Contractors hang conduit from roof beams on short strut channels. Two fittings clamp the back to a beam; a third, between them, carries the load on a nut. Measure from the front face and the centreline.

- Outside: 38.1 mm wide, back face at 38.1 mm.
- Fittings: three, each 38.1 mm wide, lie across the front with at least 5 mm between them and at the ends.
- Nut: a parallelogram 20 mm wide, up to 32 mm long; enters lengthwise anywhere, turns within its own length. Its grooves centre 12.4 mm either side of the centreline and engage 6.5 to 8 mm behind the front face.
- Beam: flat 25 mm wide along the back.
- Load: 4,400 N on one nut, away from the back; at most 0.1 mm set after 6,000 N.
- Indoors with condensation; ends protected.
- Mass: 420 g at most.
- 1,000,000 a year; no hand finishing.

The grooves need upright edges, so each wall turns in through a half-round hook and ends in a lip pointing at the back. In 2.64 mm strip the lips centre 12.42 mm from the centreline. The slot is 22.2 mm wide, and the walls stand 32.82 mm apart, enough for a 32 mm nut to turn. Strip of 3 mm would leave that nut only 0.1 mm.

The hook's inside radius is 1.335 mm, half the thickness. DC01 takes that; I order it certified to a yield of 228 MPa, because the nut's pull bends the hook on a 5.31 mm lever. The set after 6,000 N needs a pull test.

The lip edges stand at 7.5 mm, so a lip rolled up to 1 mm short still engages. Outer corners of 4.14 mm leave a 29.8 mm flat on the back. At 150 mm long, the three fittings get 8.9 mm gaps and the mass is 380 g.

One constant section suits roll forming at this volume. Zinc plating after cutting covers the ends.

CAD program (build123d, mm):

```python
"""Channel."""

from build123d import *

LENGTH = 150
WIDTH = 38.1  # takes the 1-1/2 in wide fittings of the system
HEIGHT = 38.1
WALL = 2.64  # 12 gauge
SLOT = 22.2  # 7/8 in strut mouth, for the channel nuts of the 1-1/2 in system
LIP_HEIGHT = 7.5  # from the slot face to the edges that the nut bites
CORNER_RADIUS = 1.5  # inside, between web and wall
HOOK_WIDTH = (WIDTH - SLOT) / 2
HOOK_Z = HOOK_WIDTH / 2  # centre of the half-round hook above the slot face
HOOK_RADIUS = HOOK_Z - WALL  # inside
LIP_PITCH = SLOT + WALL  # between the middles of the two lip edges

standing = (Align.CENTER, Align.MIN)
with BuildPart() as channel:
    with BuildSketch(Plane.YZ.shift_origin((0, 0, HOOK_Z))) as section:
        # Hooks
        with GridLocations(WIDTH - HOOK_WIDTH, 0, 2, 1):
            Circle(HOOK_RADIUS + WALL)
            Circle(HOOK_RADIUS, mode=Mode.SUBTRACT)
        # Walls and web
        Rectangle(WIDTH, HEIGHT - HOOK_Z, align=standing)
        Rectangle(WIDTH - 2 * WALL, HEIGHT - WALL - HOOK_Z, align=standing, mode=Mode.SUBTRACT)
        fillet(section.vertices().group_by(Axis.Y)[-2], CORNER_RADIUS)
        fillet(section.vertices().group_by(Axis.Y)[-1], CORNER_RADIUS + WALL)
        # Return lips
        with GridLocations(LIP_PITCH, 0, 2, 1):
            Rectangle(WALL, LIP_HEIGHT - HOOK_Z, align=standing)
    extrude(amount=LENGTH / 2, both=True)

result = channel.part
```
